The upper link of a pallet truck's lifting parallelogram consists of two pivot tubes and the piece between them, which is yours.

Take the front tube's axis as datum. The rear tube's axis is parallel to it and 215 mm behind. Both tubes are 45 mm in outside diameter and 85 mm long, centred on the same plane, and their bushes are fitted after joining. The link passes through a slot 88 mm wide in an upright plate and swings 32° there.

It pushes with about 5 kN along its length when the truck is loaded. It also keeps the two frames in line sideways; allow 2 kN across it at one tube with the other held. Indoor use, damp air. Quantity: 50 a year, one per truck.

Along its length the link has little to do: 5,000 / (70 x 12) is 6 MPa. The sideways force decides the shape. With 2 kN at one tube, the joint at the other sees 2,000 x 192.5 = 385 N m. A flat plate 70 mm wide and 12 thick, lying in the plane of both axes, has 9,800 mm³ that way, which gives 39 MPa.

The 70 mm width leaves 7.5 mm of tube at each side for the weld to run round, and 9 mm to each side of the slot.

The plate is S355, laser-cut, with straight ends 170 mm apart that just touch the tubes. At the plate's faces the tube curves away by only 0.8 mm, which the fillet fills, so the ends need no shaping.

The model, in CadQuery:

```python
"""Link web."""

import cadquery as cq

ARM_L = 215
LINK_D = 45

result = (
    cq.Workplane("XY")
    .center(0, ARM_L / 2)
    .rect(70, ARM_L - LINK_D)
    .extrude(6, both=True)
)
```
